A servo gearbox is split by a floor at z = 13.7 to 14.3 mm, measured from the case's underside, and this compound gear carries the drive down through a 3.04 mm hole in it. It runs free on a 0.6 mm steel pin at up to 300 rpm.

Above the floor it is driven at 4.125:1 by an 8-tooth pinion 3.80 mm away: module 0.18, 20 degrees, shift +0.45, z = 14.5 to 15.9, where a 2.4 mm hub begins above its teeth, 10 N on the tooth. Below, it drives a 22-tooth wheel 3.49 mm away at 2.2:1: module 0.21, shift +0.1, z = 10.7 to 13.5, 25 N. Supports stop it at z = 10.4 and 15.82. The case allows a radius of 3.3 mm above the floor. The moulder cannot fill long reinforced walls averaging much under 0.8 mm. Volume is 100,000 a year.

A 4.125 ratio on eight teeth needs 33 on the wheel, and 2.2 into 22 leaves a pinion of ten. The wheel is 6.37 mm across, close to all that the case allows, and 1.2 mm wide.

The pinion is 4.05 mm long, to reach through the floor and cover the whole width of the wheel below. Its tips are 2.74 mm across, so it drops through the 3.04 mm hole at assembly. Round the 0.615 mm bore it has 0.61 mm of plastic at the roots and 1.06 mm at the tips. That fills, with little in reserve.

I mould it in glass-filled nylon for the 25 N mesh. The pinion is shifted out by 0.6 of a module, which avoids undercut and thickens its roots. The gate marks lie in a groove 0.2 mm deep in the wheel's top, clear of the parts above.

CAD program (build123d, mm):

```python
"""Third gear, wheel up. z = 0 is the pinion's free end, 10.45 mm above the case's underside."""

import math
from typing import NamedTuple
from build123d import *

ROOM = 0.15  # round what turns
LEAD_IN = 0.3
OUTPUT = (-6.9, 0)


class Stage(NamedTuple):
    """A pair of involute spur gears. The pinion is shifted out against undercut, the wheel for a stronger root."""

    module: float
    pinion: int
    wheel: int
    pinion_shift: float
    wheel_shift: float
    wheel_z: tuple  # underside and top of the wheel
    pinion_z: float  # the pinion's free end
    root_relief: float = 0  # the pinion's roots are this much deeper

    @property
    def ratio(self):
        return self.wheel / self.pinion

    @property
    def centres(self):
        teeth, shift = self.pinion + self.wheel, self.pinion_shift + self.wheel_shift
        wanted = involute(PRESSURE) + 2 * shift * math.tan(PRESSURE) / teeth
        working = PRESSURE
        for _ in range(8):
            working -= (involute(working) - wanted) / math.tan(working) ** 2
        return self.module * teeth / 2 * math.cos(PRESSURE) / math.cos(working)

    @property
    def pinion_radii(self):
        middle = self.pinion / 2 + self.pinion_shift
        return self.module * (middle - PINION_DEDENDUM) - self.root_relief, self.module * (middle + PINION_ADDENDUM)

    @property
    def wheel_radii(self):
        root, tip = self.pinion_radii
        reach = self.centres - TIP_CLEARANCE * self.module
        return reach - tip, reach - root - self.root_relief


def involute(angle):
    return math.tan(angle) - angle


PRESSURE = math.radians(20)
PINION_ADDENDUM, PINION_DEDENDUM, TIP_CLEARANCE, ROOT_BLEND = 0.93, 1.2, 0.15, 0.45  # in modules
PINION_LASH, WHEEL_LASH = 0.005, 0.02  # off the teeth's thickness, so that a mesh runs free where its pins stand close
ROOT_RELIEF = 0.01  # in the finer pinions, to clear the corners of the wheels' tips
STAGE_3 = Stage(0.18, 8, 33, 0.45, 0.2, (14.5, 15.7), 14.5, ROOT_RELIEF)
STAGE_4 = Stage(0.21, 10, 22, 0.6, 0.1, (10.7, 13.5), 10.45, ROOT_RELIEF)
STAGE_5 = Stage(0.25, 10, 23, 0.5, 0.25, (6.6, 10.45), 6.25)
FOURTH = (OUTPUT[0] + STAGE_5.centres, 0)
THIRD = (FOURTH[0] + STAGE_4.centres, 0)
END_FLOAT = 0.05
GATE_RADIUS = 1.5
GATE_GROOVE = (0.7, 0.2)  # wide and deep; it sinks the gate marks below the wheel's top
BORE_PLAY = 0.015


class Pin(NamedTuple):
    """A hardened, pointed gear pin, pressed to the bottom of a blind seat below and steadied in a seat above."""

    at: tuple
    d: float
    length: float
    foot: float
    boss_d: float

    @property
    def roof(self):
        return self.foot + self.length + END_FLOAT

    @property
    def lead_in(self):
        return LEAD_IN * self.d


THIRD_PIN = Pin(THIRD, 0.6, 9, 8.3, 2)


def pull(z_from, z_to, taper=0, mode=Mode.ADD, outline=None):
    """Extrudes the outline, or else the sketch just drawn, between two heights, narrowing from the first by the taper."""
    solids = extrude(outline, amount=abs(z_to - z_from), dir=(0, 0, 1), mode=Mode.PRIVATE).solids()
    if taper:
        solids = [solid.draft(solid.faces().filter_by(Plane.XY, reverse=True), Plane.XY, taper) for solid in solids]
    add([Pos(0, 0, z_from) * (solid if z_to > z_from else solid.mirror(Plane.XY)) for solid in solids], mode=mode)


def round_feature(at, d_from, d_to, z_from, z_to, mode):
    """A cylinder or cone along z."""
    (low, d_low), (high, d_high) = sorted([(z_from, d_from), (z_to, d_to)])
    with Locations((*at, (low + high) / 2)):
        if d_low == d_high:
            Cylinder(d_low / 2, high - low, mode=mode)
        else:
            Cone(d_low / 2, d_high / 2, high - low, mode=mode)


def boss(at, d, z_root, z_end, taper=1):
    round_feature(at, d, d - 2 * abs(z_end - z_root) * math.tan(math.radians(taper)), z_root, z_end, Mode.ADD)


def seat(at, d, z_mouth, z_end, lead_in=LEAD_IN):
    """A hole, chamfered at its mouth."""
    round_feature(at, d, d, z_mouth, z_end, Mode.SUBTRACT)
    if lead_in:
        round_feature(at, d + 2 * lead_in, d, z_mouth, z_mouth + math.copysign(lead_in, z_end - z_mouth), Mode.SUBTRACT)


def edges_at(part, z):
    return [edge for edge in part.edges() if abs(edge.bounding_box().min.Z - z) + edge.bounding_box().size.Z < 1e-4]


def tooth_outline(module, teeth, shift, radii, lash):
    """Involute teeth with fully rounded roots; one tooth points along +x."""
    root, tip = radii
    base = module * teeth / 2 * math.cos(PRESSURE)
    foot = max(base, root + ROOT_BLEND * module)
    thick = (math.pi / 2 + 2 * shift * math.tan(PRESSURE) - lash / module) / teeth + involute(PRESSURE)
    flank = [(r, thick - involute(math.acos(base / r))) for r in (foot + (tip - foot) * part for part in (0, 0.12, 0.35, 0.65, 1))]
    pitch = 2 * math.pi / teeth

    def point(radius, angle):
        return radius * math.cos(angle), radius * math.sin(angle)

    with BuildSketch() as outline:
        with BuildLine():
            for middle in (k * pitch for k in range(teeth)):
                rising, falling = ([point(r, middle + side * half) for r, half in flank] for side in (-1, 1))
                Spline(*rising)
                Line(rising[-1], falling[-1])
                Spline(*falling)
                ThreePointArc(falling[0], point(root, middle + pitch / 2), point(foot, middle + pitch - flank[0][1]))
        make_face()
    return outline.sketch


def wheel_outline(stage):
    return tooth_outline(stage.module, stage.wheel, stage.wheel_shift, stage.wheel_radii, WHEEL_LASH)


def pinion_outline(stage):
    return tooth_outline(stage.module, stage.pinion, stage.pinion_shift, stage.pinion_radii, PINION_LASH)


def bevel_end(radius, z, size):
    """Chamfers all teeth at one end: the lower end if size is positive."""
    with BuildSketch(Plane.XZ, mode=Mode.PRIVATE) as corner:
        Polygon((radius - abs(size), z), (radius + abs(size), z), (radius + abs(size), z + 2 * size), align=None)
    revolve(corner.sketch, Axis.Z, mode=Mode.SUBTRACT)


driven = STAGE_3
driving = STAGE_4
pin = THIRD_PIN
recess_z = None
hub = None
groove = GATE_GROOVE

underside, top = sorted(abs(z - driving.pinion_z) for z in driven.wheel_z)
bore_top = recess_z - driving.pinion_z if recess_z else top
with BuildPart() as gear:
    extrude(pinion_outline(driving), amount=underside)
    bevel_end(driving.pinion_radii[1], 0, driving.module)
    with BuildSketch(Plane.XY.offset(underside)):
        add(wheel_outline(driven))
    extrude(amount=top - underside)
    if hub:
        boss((0, 0), hub[0], underside, underside - hub[1])
    if recess_z:
        round_feature((0, 0), pin.boss_d + 2 * ROOM, pin.boss_d + ROOM, top, bore_top, Mode.SUBTRACT)
    if groove:
        with BuildSketch():
            Circle(GATE_RADIUS + groove[0] / 2)
            Circle(GATE_RADIUS - groove[0] / 2, mode=Mode.SUBTRACT)
        pull(top, top - groove[1], mode=Mode.SUBTRACT)
        fillet([edge for edge in edges_at(gear, top - groove[1]) if edge.radius > GATE_RADIUS or not recess_z], groove[1] / 2)
    for mouth in (0, bore_top):
        seat((0, 0), pin.d + BORE_PLAY, mouth, bore_top / 2, pin.lead_in / 2)

result = gear.part
```
